The last pinion of a micro servo drives the output wheel, which has 35 teeth of module 0.3 with a shift of −0.5 and must deliver 0.45 N m at stall. Heights are from the end face of the gear below, on which this one stands. The output wheel lies from 1.9 to 4.7 mm, on an axis 6.75 mm away; a fixed boss limits the pinion at 4.85. It turns freely on a hard steel pin of 1.5 mm, at 175 rpm in grease. A steel wheel, 1.5 mm thick with a 3.0 mm bore, must be fixed to it below the output wheel and bring in the torque.

The centres leave ten teeth beside the wheel's 35, and a shift of +0.5 avoids undercut. The tooth force is 0.45 N m / 5.25 mm = 86 N. On 2.8 mm of face that is a nominal 340 MPa at the root, and the small flanks are pressed much harder. I use 16MnCr5 with a hard case: the flanks resist wear, and the core stays tough. The root circle is 2.55 mm, so about 0.5 mm of metal remains round the bore.

It is turned from rod, 4.75 mm long, and hobbed. Its lower leaves are cut down to a 3.03 mm seat, over which the wheel is pressed up to the shoulder of the full leaves. The seat is ground after hardening.

A plain stub, 2.2 mm across and 0.1 mm high, carries the gear, so that its wheel doesn't rub on the gear below. The 1.52 mm bore is lapped after pressing, because the press closes it.

CAD program (CadQuery, mm):

```python
"""Top pinion."""

from math import acos, cos, pi, radians, sin, tan
import cadquery as cq

SMALL_LEAD_IN = 0.15
MODULE = 0.3
CENTRE_PINION = (10, 0.5, 3.85, 0.01)
TOP_PINION = CENTRE_PINION
PRESSURE_ANGLE = 20
TOP_WHEEL_T = 1.5
TOP_PINION_L = 4.75
WHEEL_BORE = 3.0
PRESS = 0.03
TOP_BORE = 1.52
STUB_H = 0.1
STUB_D = 2.2


def polar(radius, angle):
    return radius * cos(angle), radius * sin(angle)


def tip_d(gear):
    return gear[2]


def teeth(gear, oversize=0.0):
    """Involute outline with rounded roots and a tooth on +x."""
    count, shift, outside, backlash = gear
    pitch_r, alpha = MODULE * count / 2, radians(PRESSURE_ANGLE)
    base_r, tip_r, root_r = pitch_r * cos(alpha), (outside + oversize) / 2, pitch_r + MODULE * (shift - 1.25)
    thickness = MODULE * (pi / 2 + 2 * shift * tan(alpha)) - backlash

    def half(radius):
        roll = acos(min(base_r / radius, 1))
        return thickness / (2 * pitch_r) + tan(alpha) - alpha - tan(roll) + roll

    round_r = root_r + 0.25 * MODULE
    foot_r = base_r if base_r > round_r + 0.1 * MODULE else round_r
    middle_r = (foot_r + tip_r) / 2
    outline = cq.Workplane("XY").moveTo(*polar(foot_r, -half(foot_r)))
    for k in range(count):
        at, step = 2 * pi * k / count, 2 * pi / count
        outline = (
            outline
            .threePointArc(polar(middle_r, at - half(middle_r)), polar(tip_r, at - half(tip_r)))
            .threePointArc(polar(tip_r, at), polar(tip_r, at + half(tip_r)))
            .threePointArc(polar(middle_r, at + half(middle_r)), polar(foot_r, at + half(foot_r)))
        )
        if foot_r > round_r:
            outline = outline.lineTo(*polar(round_r, at + half(round_r)))
        outline = outline.threePointArc(polar(root_r, at + step / 2), polar(round_r, at + step - half(round_r)))
        if foot_r > round_r:
            outline = outline.lineTo(*polar(foot_r, at + step - half(foot_r)))
    return outline.close()


def turned(*points):
    """A body of revolution about z from its half section (radius, z)."""
    return cq.Workplane("XZ").polyline(points).close().revolve(360, (0, 0, 0), (0, 1, 0))


def bore(d, z0, z1, lead0, lead1):
    """The room of a hole from z0 to z1, with a lead-in at either end."""
    r = d / 2
    return turned((0, z0), (r + lead0, z0), (r, z0 + lead0), (r, z1 - lead1), (r + lead1, z1), (0, z1))


def pinion_profile(gear, length, wheel_t, stub_d, press):
    """Half section of a pinion's blank. Its wheel is pressed over the turned-down leaves, up to their shoulder; only the plain stub stands out."""
    seat, tip, shoulder, c = (WHEEL_BORE + press) / 2, tip_d(gear) / 2, STUB_H + wheel_t, SMALL_LEAD_IN
    return [(stub_d / 2, 0), (stub_d / 2, STUB_H), (seat - c, STUB_H), (seat, STUB_H + c), (seat, shoulder), (tip, shoulder), (tip, length)]


gear = TOP_PINION
length = TOP_PINION_L
wheel_t = TOP_WHEEL_T
stub_d = STUB_D
bore_d = TOP_BORE
press = PRESS

blank = turned((0, 0), *pinion_profile(gear, length, wheel_t, stub_d, press), (0, length))

result = (
    teeth(gear, press)
    .extrude(length)
    .intersect(blank)
    .cut(bore(bore_d, 0, length, STUB_H, SMALL_LEAD_IN))
)
```
